- Holds 14 litres of extinguishing liquid under a drone's battery box, with air space above it.
- Datum: the middle of the box floor's flat underside, 328 mm wide and 300 long. The floor has 52 mm square windows on the centre line, 76 mm ahead and behind.
- Two 20 mm steel straps pass under the tank, 95 mm ahead and behind. Their bolts, and one midway between them on each side, stand 155 mm from the centre line and reach up to 12 mm below the floor.
- Filler: a bought 112 mm cap, 84 × 6 buttress thread, 236 mm ahead, neck end 23.5 mm above the datum.
- Drain: a bought cap, 44 × 6 buttress, 10 mm behind, facing down, neck end 186.5 mm below.
- Room: 360 mm wide, from 320 ahead to 230 behind. A plate 215 mm ahead rises to 150 mm below the floor; beyond it, pumps leave the middle 160 mm free down to 114 mm below the floor, and close to the plate the middle 150 mm free down to 130 mm.
- 3 g landings.
- 100 a year.

A hollow body with two threaded necks, at 100 a year, suits rotational moulding: the tool is simple and there are no seams to leak. HDPE with a 3 mm wall stands the liquid and the knocks.

The body is about 330 mm wide and hangs flat against the floor. A narrow nose runs forward between the pumps and over the plate, and brings the filler out ahead of the box. I estimate 17 litres up to the nose's roof, to be measured on the first moulding.

The straps lie in grooves 28 mm wide and about 5 mm deep at the sides, which stop the tank from sliding fore and aft. Two round pads on top sit in the floor's windows and locate it too.

The mould parts through both necks, so their threads release. The closed neck ends are then drilled open, to 50 and 24 mm.

The model, in build123d:

```python
"""Tank. z counts from the ground: the brief's datum, the floor's underside, lies at z = 728.5 (FLOOR_Z). Ahead is -y."""

import math
from build123d import *

ARM_Z = 1000
BOX_LOW = 731
FLOOR_T = 2.5
STRAP_YS = (-95, 95)
WINDOW, WINDOW_PITCH = 52, (60, 76)  # in the floor; two take the tank's bosses
FLOOR_Z = BOX_LOW - FLOOR_T
TANK_SIDE = [(138, FLOOR_Z), (166, 608), (134, 560)]  # half width and height
TANK_FRONT = -176
TANK_BACK = 210
TANK_R = 22
TANK_WALL = 3
STRAP_SIDE, STRAP_R, GROOVE_W = [(132.5, FLOOR_Z), (160.5, 609), (130, 561)], 18, 28  # the straps lie in grooves, 5 deep at the sides
NOSE_W, NOSE_Y, NOSE_TOP, NOSE_LOW, NOSE_BLEND, FILLER_Y = 140, -300, 710, 614, 14, -236
NECK_D = 80
NECK_TOP = 752
LID_D = 112
LID_LOW = 715
NECK_PITCH = 6
NECK_RIDGE = 2
FILLER_THREAD = (719, 2)
DRAIN_THREAD = (550, 1)
DRAIN_D = 40
DRAIN_Y = 10
DRAIN_LOW = 542
FILLER_HOLE = 50
DRAIN_HOLE = 24
UP, DOWN = (Align.CENTER, Align.CENTER, Align.MIN), (Align.CENTER, Align.CENTER, Align.MAX)
Y = Vector(0, 1, 0)
Z = Vector(0, 0, 1)


def facing(point, normal):
    """A place on a face, with z along its outward normal."""
    return Plane(origin=point, z_dir=normal).location


def bore(d, deep, chamfer=0.0):
    """A hole down from each current place, with a lead-in."""
    Cylinder(d / 2, deep, align=DOWN, mode=Mode.SUBTRACT)
    if chamfer:
        Cone(d / 2, d / 2 + chamfer, chamfer, align=DOWN, mode=Mode.SUBTRACT)


def corner(sketch, x, y):
    return sketch.vertices().sort_by_distance((x, y, 0))[0]


def outline(points):
    """A polygon; a third number rounds that corner."""
    area = sum(a[0] * b[1] - a[1] * b[0] for a, b in zip(points, [*points[1:], points[0]]))
    with BuildSketch() as s:
        Polygon(*[p[:2] for p in (points if area > 0 else points[::-1])], align=None)
        for p in points:
            if len(p) > 2 and p[2]:
                fillet(corner(s, *p[:2]), p[2])
    return s.sketch


def both_sides(half):
    return [*half, *[(-p[0], *p[1:]) for p in half[::-1] if p[0]]]


def beside(points, by, closed=False):
    """The corners of a line that runs to the left of the given one."""
    ps = [Vector(*p[:2]) for p in points]
    lefts = [Z.cross((b - a).normalized()) for a, b in zip(ps, ps[1:] + ps[:closed])]
    pairs = zip([lefts[-1 if closed else 0], *lefts], lefts if closed else [*lefts, lefts[-1]])
    return [tuple(p + (a + b) * (by / (1 + a.dot(b))))[:2] for p, (a, b) in zip(ps, pairs)]


def rounded_block(first, second, r, inset):
    """What two prisms (plane, corners) have in common, with all edges rounded."""
    with BuildPart() as p:
        for (plane, points), mode in ((first, Mode.ADD), (second, Mode.INTERSECT)):
            extrude(plane * outline(beside(points, r, closed=True)), amount=ARM_Z, both=True, mode=mode)
        offset(amount=r - inset, kind=Kind.ARC)
    return p.part


def neck_thread(d, start, turns, play=0.0):
    """The ridge of a moulded neck, turn by turn; with play, the groove of its cap."""
    root, crest = d / 2 - 0.5, d / 2 + NECK_RIDGE + play
    section = Plane.XZ * outline([(root, -1.6 - play), (crest, -0.6 - play), (crest, 0.6 + play), (root, 2 + play)])
    ridge = Solid.sweep(section.face(), Edge.make_helix(NECK_PITCH, NECK_PITCH, d / 2), is_frenet=True)
    return [Pos(0, 0, start + NECK_PITCH * k) * Rot(0, 0, 45) * ridge for k in range(turns)]


def strap_groove(inset):
    """What a strap's groove takes from the tank's outside, or with inset from its inside."""
    (top_x, top_z), (wide_x, wide_z), low = STRAP_SIDE
    corners = both_sides([(top_x - (wide_x - top_x) / 10, top_z + (top_z - wide_z) / 10), (wide_x, wide_z), low])
    with BuildLine(Plane.XZ) as way:
        FilletPolyline(corners, radius=STRAP_R)
    start, along = way.line @ 0, way.line % 0
    half = GROOVE_W / 2 + inset
    with BuildPart() as p:
        with BuildSketch(Plane(start, x_dir=Y, z_dir=along)):
            add(outline(both_sides([(half, -inset, 3 + inset), (half + 2, 12)])))
        sweep(path=way.line)
    return p.part


def tank_body(inset):
    """The tank's outside, or with inset its inside."""
    plan = both_sides([(88, TANK_FRONT), (200, TANK_FRONT + 70), (200, TANK_BACK - 70), (100, TANK_BACK)])
    nose_plan = both_sides([(26, NOSE_Y), (NOSE_W / 2 - 6, NOSE_Y + 30), (NOSE_W / 2 + 16, TANK_FRONT + 70)])
    nose_side = [(NOSE_Y + 24, NOSE_LOW), (NOSE_Y + 62, NOSE_LOW), (TANK_FRONT - 8, NOSE_LOW - 36), (0, NOSE_LOW - 36), (0, NOSE_TOP), (NOSE_Y - 9, NOSE_TOP),
                 (NOSE_Y - 9, NOSE_LOW + 66)]  # the chin leaves an arch under the cap; a hollow there would lock the mould
    floor, seat = TANK_SIDE[2][1] + inset, LID_LOW - 3.5 - inset

    def boss(y, r, root, end, edge, blend=0.0):
        """Upright, with a rounded end; blend flares it into the wall at its root."""
        r, back = r - inset, root - math.copysign(1, end - root)
        flare = [(r + blend + 1, back), (r + blend + 1, root), (r, root, blend)] if blend else [(r, back)]
        revolve(Pos(0, y) * (Plane.XZ * outline([(0, back), *flare, (r, end, edge - inset), (0, end)])), Axis((0, y, 0), Z))

    with BuildPart() as p:
        add(rounded_block((Plane.XZ, both_sides(TANK_SIDE[::-1])), (Plane.XY, plan), TANK_R, inset))
        add(rounded_block((Plane.XY, nose_plan), (Plane.YZ, nose_side), TANK_R - 4, inset))
        fillet(p.edges(Select.NEW), NOSE_BLEND + inset)
        with Locations([(0, y) for y in STRAP_YS]):
            add(strap_groove(inset), mode=Mode.SUBTRACT)
        fillet(p.edges(Select.NEW), 6 - inset)
        boss(FILLER_Y, LID_D / 2 + 2, seat - 30, seat, 6)  # the cap's seat
        with Locations([(0, y, FLOOR_Z - 1 - inset) for y in (-WINDOW_PITCH[1], WINDOW_PITCH[1])]):
            Cone(WINDOW / 2 + 0.5 - 0.4 * inset, WINDOW / 2 - 2.5 - 0.4 * inset, 3, align=UP)  # sit in the floor's windows
        boss(FILLER_Y, NECK_D / 2, seat, NECK_TOP - inset, 6, 0.5 + inset)
        boss(DRAIN_Y, DRAIN_D / 2, floor, DRAIN_LOW + inset, 6, 0.5 + inset)
        for y, d, thread in () if inset else ((FILLER_Y, NECK_D, FILLER_THREAD), (DRAIN_Y, DRAIN_D, DRAIN_THREAD)):
            for ridge in neck_thread(d, *thread):
                add(Pos(0, y) * ridge)
    return p.part


with BuildPart() as p:
    add(tank_body(0))
    add(tank_body(TANK_WALL), mode=Mode.SUBTRACT)
    for d, at in ((FILLER_HOLE, facing((0, FILLER_Y, NECK_TOP), Z)), (DRAIN_HOLE, facing((0, DRAIN_Y, DRAIN_LOW), -Z))):
        with Locations(at):
            bore(d, 2 * TANK_WALL)

result = p.part
```
